A swivelling hose elbow sits in a port and has to be kept there against coolant pressure, which pushes it up with 31 N in service and 93 N at proof. Take the port's axis and the seating face around it as datum. The elbow's flange is 11 mm across with its top 0.2 below the face, and above it rises an 8.4 column. The hose is already crimped on when this part is fitted, and its ferrule passes over one side with a flat underside 3.4 wide, only 1.4 above the face. An aluminium roof 3 thick, under 0.2 of film, can be tapped anywhere beyond 8 mm from the axis. A circuit board leaves a round window of 29.4. The place is dry unless a seal weeps; 80,000 are wanted each year.

Since the hose is already on, a closed ring cannot be threaded over the elbow. A fork can slide in from the side, and its open slot also leaves room for the low ferrule. The slot is 8.8 wide: it clears the column by 0.2 a side and overlaps the flange by 1.1.

It is stamped from 1.5 mm stainless 304, which will not rust if a seal weeps. The outline follows a 28.6 circle, 0.4 inside the board's window, save at the prongs' tips, which stand 0.17 outside the circle and clear the window by 0.22.

Four M2 countersunk screws stand at (±9.2, ±5.6). At proof each prong takes 47 N about 4.2 mm inside the screw line. That is 195 N mm over some 15 mm of sound width, or about 35 MPa, far below yield. Each screw carries 23 N, or up to about 50 N if the prong's outer edge pries on the roof.

The part in FreeCAD (millimetres):

```python
"""Elbow retainer. A round fork over the elbow's flange."""

from math import radians, sin, tan
import FreeCAD as App
import Part
from FreeCAD import Vector

RETAINER_D, RETAINER_T, FORK_W, RETAINER_HOLE, RETAINER_SINK = 28.6, 1.5, 8.8, 2.2, 4.4
RETAINER_SCREWS = [(x, y) for x in (-9.2, 9.2) for y in (-5.6, 5.6)]


def both_sides(half):
    return half + [(-x, y, r) for x, y, r in half[::-1]]


def outline(corners):
    """A face from corners (x, y, radius), anticlockwise."""
    points = [Vector(x, y, 0) for x, y, r in corners]
    arcs = []
    for i, (x, y, r) in enumerate(corners):
        p = points[i]
        u = (points[i - 1] - p).normalize()
        v = (points[(i + 1) % len(points)] - p).normalize()
        half_angle = u.getAngle(v) / 2
        setback = r / tan(half_angle)
        middle = p + (u + v).normalize() * (r / sin(half_angle) - r)
        arcs.append((p + u * setback, middle, p + v * setback))
    edges = []
    for i, (start, middle, end) in enumerate(arcs):
        edges.append(Part.LineSegment(arcs[i - 1][2], start).toShape())
        edges.append(Part.Arc(start, middle, end).toShape())
    return Part.Face(Part.Wire(edges))


def retainer_corners():
    r, w, t = RETAINER_D / 2, FORK_W / 2, tan(radians(22.5))
    return both_sides([(r, -r, r - 0.1), (r, r * t, r - 0.1), (w, r + r * t - w, 2.5), (w, -w, w - 0.1)])


result = outline(retainer_corners()).extrude(Vector(0, 0, RETAINER_T))
for x, y in RETAINER_SCREWS:
    result = result.cut(Part.makeCylinder(RETAINER_HOLE / 2, RETAINER_T, Vector(x, y, 0)))
    # 90 degree countersink, as deep to its tip as its radius
    sink = RETAINER_SINK / 2
    result = result.cut(Part.makeCone(0, sink, sink, Vector(x, y, RETAINER_T - sink)))

Part.show(result)
```
